A robot measures its travel by looking at a turning gear with an infrared reflex sensor. The gear is black acetal and returns almost no light, so it needs a bright pattern on its flat face.

That gear turns nine times for each turn of a 30 mm road wheel, and we must resolve 2 mm of travel or better. Measured from the gear's axis, the sensor looks at a radius of 5.3 mm from 1 mm away. The roots of the teeth begin at 6.7 mm. A fixed boss of 3.7 mm diameter bears on the middle of the face and must touch the gear itself. Elsewhere the nearest fixed wall is 0.6 mm from the face. The face has a gate dimple between radii of 3.3 and 5.7 mm.

Some grease and dust will be about. 6,000 a year.

One turn of the gear is 94.2 / 9 = 10.5 mm of travel, so at least six edges are needed. Four bright sectors of 45° with equal dark gaps give eight, or 1.3 mm each. At the sensor's radius each sector is still 4.2 mm long.

The pattern is white self-adhesive PET film, 0.1 mm thick. Common adhesives hold poorly on acetal, so we order one made for low-energy plastics and stick the film on before any grease comes near. Printing on a small moulded gear would need a jig and ink that sticks to it, while film is kiss-cut in one stroke, hole and outline together, and comes on a strip.

A ring out to 3.4 mm radius joins the four sectors, so they go on as one piece and can't be spaced wrongly. The hole is 4.6 mm across, 0.45 mm clear of the 3.7 mm boss all round. The sectors end at 6.4 mm, 0.3 mm inside the tooth roots, so that no edge hangs over a gap and peels. The gate dimple lies in one of the dark gaps; the ring laps over its rim by 0.1 mm, but is stuck down on both sides of it.

The film is stuck on by hand, and needs room for that. The gear can shift 0.1 mm in its bearings, so 0.35 mm is left at the boss, and there is 0.3 mm at the tooth roots. The film may therefore sit 0.3 mm off centre. A 4 mm hole and sectors out to 6.6 mm would leave only 0.05 mm at the boss and 0.1 mm at the roots.

The model, in CadQuery:

```python
"""Encoder pattern. Bright sectors of adhesive film on the black gear."""

import math
import cadquery as cq

FILM_T, FILM_R, FILM_RING, SECTORS = 0.1, (2.3, 6.4), 3.4, 4

half_angle = math.pi / SECTORS / 2
x, y = FILM_R[1] * math.cos(half_angle), FILM_R[1] * math.sin(half_angle)

sector = (
    cq.Workplane("XY")
    .moveTo(0, 0)
    .lineTo(x, -y)
    .threePointArc((FILM_R[1], 0), (x, y))
    .close()
    .extrude(FILM_T)
)

film = cq.Workplane("XY").circle(FILM_RING).extrude(FILM_T)
for i in range(SECTORS):
    film = film.union(sector.rotate((0, 0, 0), (0, 0, 1), i * 360 / SECTORS))
film = film.cut(cq.Workplane("XY").circle(FILM_R[0]).extrude(FILM_T))

result = film
```
